A greenhouse cart has two castors at the rear. The beam that carries them must rock, so that all four wheels stay on rutted ground.

Datum: the castors' top plates, on the cart's centre line, midway along the beam's pin.
- Pin: 12 mm, lengthwise, 12.5 above the datum, in two flanged bushes of 14 mm outside diameter. Its two supports leave 112.2 mm between them, of which the bush flanges take 1 each.
- Castors at x ±216: four M8 each on an 84 mm square, plates 4 mm thick.
- Floor above: underside at 28, reaching x ±174.7. The beam must rock at least 2.5° each way and stop on it.
- A speaker in that floor, at x −90, faces down and needs a 50 mm opening.
- Up to 860 N at each castor's wheel, which stands 41 mm off its swivel axis, in any direction. Width limit x ±275.
- Mud, water. 30 a year.

The supports leave 110.2 mm between the bush flanges, and a beam 110 mm wide fits with 0.2 mm of play. Flat bar of that width can come some 0.8 mm over or under, so the beam starts as 6061 bar of 120 x 25 mm. Sawn to 550 mm, it is milled to 110 mm (+0 / −0.1) across, then relieved, drilled and tapped.

One 14 mm bore, reamed right through, keeps both bushes in line, with 5.5 mm of metal above and below. With a wheel swung outward the moment there is 860 x 0.257 = 221 N m, or 23 MPa.

At full height the beam would meet the floor after 1°. So its top is lowered by 6 mm between x 30 and 190 on each side. The 9 mm gap at the floor's edge then gives asin(9 / 174.7) = 2.95°, and the floor is the stop. The ends, outside the floor, keep their full 25 mm for the outer castor bolts; the inner ones have 19.

The speaker's opening leaves 60 mm of width at the lowered section: 860 x 0.167 = 144 N m, 40 MPa.

CAD program (CadQuery, mm):

```python
"""Castor beam, drawn in the cart's frame: z = 0 is the ground, and the brief's datum lies at y = 289, z = 210."""

import cadquery as cq

SIDES = (1, -1)
HALF_W = 275
CASTOR_X = 216
CASTOR_Y = 289
CASTOR_H = 210
CASTOR_HOLES = 84
BEAM_W, BEAM_H, BEAM_BOSS, BEAM_END, BEAM_RELIEF = 110, 25, 30, 190, 6  # its top is relieved between boss and ends, and stops on the upper floor
PIVOT_Z = CASTOR_H + BEAM_H / 2
PIVOT_LEAD_IN = 0.5
BUSH_D = 14
SPEAKER_AT = (-90, CASTOR_Y)
SOUND_WAY = 50

beam = (
    cq.Workplane("XY", origin=(0, CASTOR_Y, CASTOR_H))
    .box(2 * HALF_W, BEAM_W, BEAM_H, centered=(True, True, False))
    .faces(">Z")
    .workplane(origin=(0, 0, 0))
    .tag("top")
    .pushPoints([(side * (BEAM_BOSS + BEAM_END) / 2, CASTOR_Y) for side in SIDES])
    .rect(BEAM_END - BEAM_BOSS, BEAM_W)
    .cutBlind(-BEAM_RELIEF)
)

# castor bolts
beam = (
    beam.workplaneFromTagged("top")
    .pushPoints([
        (side * CASTOR_X + way * CASTOR_HOLES / 2, CASTOR_Y + end * CASTOR_HOLES / 2)
        for side in SIDES for way in (-1, 1) for end in (-1, 1)
    ])
    .hole(8)
)

# under the speaker
beam = beam.workplaneFromTagged("top").pushPoints([SPEAKER_AT]).hole(SOUND_WAY)

# a reamed bore with its lead-in at each mouth
beam = (
    beam.faces("<Y")
    .workplane(origin=(0, 0, PIVOT_Z))
    .hole(BUSH_D)
    .faces("<Y or >Y")
    .edges("%CIRCLE")
    .chamfer(PIVOT_LEAD_IN)
)

result = beam
```
